- Holds two light instruments in the nose of a cargo drone, ahead of the front bulkhead.
- Mounting face: an upright aluminium strip, 40 mm high and over 300 mm wide, above a large window. Datum: middle of the strip's lower edge.
- Instrument one: an antenna, 28 mm across and 58 mm tall, 20 g. It must stand upright with nothing metallic above it.
- Instrument two: an air data module, 66 x 44 x 18 mm, 35 g, lying flat. Its two cables and two hoses leave toward the nose.
- Both are held by foam tape and must peel off for replacement.
- The outer shell leaves about 190 mm above the widest line of the body. The datum lies 110 mm above that line.
- Vibration near 200 Hz, -20 to +40 °C.
- 20 pieces a year.

With 55 g to carry, stiffness under vibration matters more than strength. A plain angle would nod at its front edge, so this is a shelf with a back plate and a sloping gusset at each end. Back and gussets are 3 mm thick. For the shelf that is too thin: as a plate held at its back and ends, with the 55 g spread over it and 1.7 GPa for PA12, a 3 mm shelf has its own frequency at about 170 to 210 Hz, right on the 200 Hz of the brief. So the shelf is 5 mm thick, which brings it to about 340 Hz or more; the antenna's top lies 175 mm above the widest line, still clear of the shell.

PA12 printed from powder gives that shape in one piece without tools, and it doesn't screen the antenna.

The shelf is 150 mm wide and 56 mm deep. Module and antenna stand side by side between the gussets, with about 20 mm between them. The front stays open, because the cables and hoses leave that way and the instruments have to be peeled off.

The back is 36 mm high, so it fits on the 40 mm strip. It is bonded there over 150 x 36 mm. Instruments and bracket weigh about 115 g. Even at 10 g the load is only about 11 N, so the bond needs no screws and the bulkhead no extra holes. Cold asks more of it: from 20 down to -20 °C the PA12 shrinks about 0.5 mm more than the aluminium over the 150 mm, so the adhesive must be an elastic one, in a layer 0.5 mm thick.

The part in OpenSCAD (millimetres):

```openscad
// Nose bracket. Its back lies on y = 0, against the front bulkhead, and the nose is toward -y. Its underside lies on z = 0, 2 mm above the datum.

$fn = 96;

BRACKET = [150, 56, 36];
BRACKET_T = 3; // back and gussets
BRACKET_SHELF = 5; // the shelf is thicker, to keep its own frequency well above 200 Hz

width = BRACKET[0];
depth = BRACKET[1];
height = BRACKET[2];

module bracket() {
    difference() {
        rotate([90, 0, 90])
            linear_extrude(height = width, center = true)
                polygon([
                    [0, 0],
                    [0, height],
                    [-BRACKET_T, height],
                    [-depth, BRACKET_SHELF],
                    [-depth, 0]
                ]);
        translate([-width / 2 + BRACKET_T, -BRACKET_T - depth, BRACKET_SHELF])
            cube([width - 2 * BRACKET_T, depth, height]);
    }
}

bracket();
```
